A voltage divider stands upright in a 30 kV test set: a capacitor, 50 mm in diameter, and beside it a resistor, 16 mm in diameter, with axes 35 mm apart. Both are 250 mm long. The capacitor's ends are tapped M8, 16 mm deep, and the resistor's M5, 13 mm deep. Design one metal end piece that serves as both foot and head. The capacitor's threads start at any angle.

Take the capacitor's axis as datum, with the resistor at 270°.

- Foot: three M6 screws rise from the base at 35 mm radius, at 90°, 210° and 330°, and enter by 21.4 mm. Signal cables need M6 terminals on top. Earthed copper begins 62 mm from the axis.
- Head: it is at 30 kV and must not give off corona. A contact spring, 20 mm outside and 16 inside, 32 mm high when pressed with 48 N, stands on its top. One cable needs an M6 terminal there.

200 a year.

Both jobs fit one thick disc of aluminium 6061-T6, turned and then drilled and tapped on the mill. It is 108 mm across, 8 mm short of the earthed copper, and both rims have a 10 mm radius against corona.

Because the capacitor's threads start anywhere, its hole is a plain 9 mm. The disc turns on its M8 screw until the resistor's 5.5 mm holes line up at both ends, and only then is the screw tightened.

The 35 mm thickness buries the screw heads. The middle seat, 20.5 mm wide and 18 deep, takes the capacitor's screw, and in the head it also holds the contact spring round that screw. The resistor's screw lies 25 mm deep in a 10 mm bore.

Three M6 threads at 35 mm radius go right through. In the foot, base screws enter from below by 21.4 mm, and 10 mm terminal screws still fit from above. In the head, one of the same threads takes the cable.

The part in OpenSCAD (millimetres):

```openscad
// Divider end.

$fn = 96;
eps = 0.01;

function polar(r, angle) = [r * cos(angle), r * sin(angle)];

CLEAR = [[3, 3.4], [4, 4.5], [5, 5.5], [6, 6.6], [8, 9]];
END_D = 108;
END_T = 35;
END_R = 10;
END_SCREWS = [for (i = [0:2]) polar(35, 90 + 120 * i)];
BLEEDER_AT = [0, -35];
BLEEDER_SEAT = [10, 25];
CONTACT_SEAT = [20.5, 18];

// A blind round seat, sunk into the part's lowest face.
module drilled(d, depth, at) {
    translate([at[0], at[1], -eps])
        cylinder(d = d, h = depth + eps);
}

module hole(d, at = [0, 0]) {
    translate([at[0], at[1], -eps])
        cylinder(d = d, h = END_T + 2 * eps);
}

module blank() {
    rotate_extrude($fn = 180)
        hull() {
            square([END_D / 2 - END_R, END_T]);
            for (z = [END_R, END_T - END_R])
                translate([END_D / 2 - END_R, z])
                    circle(r = END_R, $fn = 64);
        }
}

// It turns freely on the capacitor's screw until that is tight, so the resistor's holes in foot and head line up
module end() {
    difference() {
        blank();
        hole(lookup(8, CLEAR));
        for (at = END_SCREWS)
            hole(6, at);
        hole(lookup(5, CLEAR), BLEEDER_AT);
        drilled(BLEEDER_SEAT[0], BLEEDER_SEAT[1], BLEEDER_AT);
        drilled(CONTACT_SEAT[0], CONTACT_SEAT[1], [0, 0]);
    }
}

end();
```
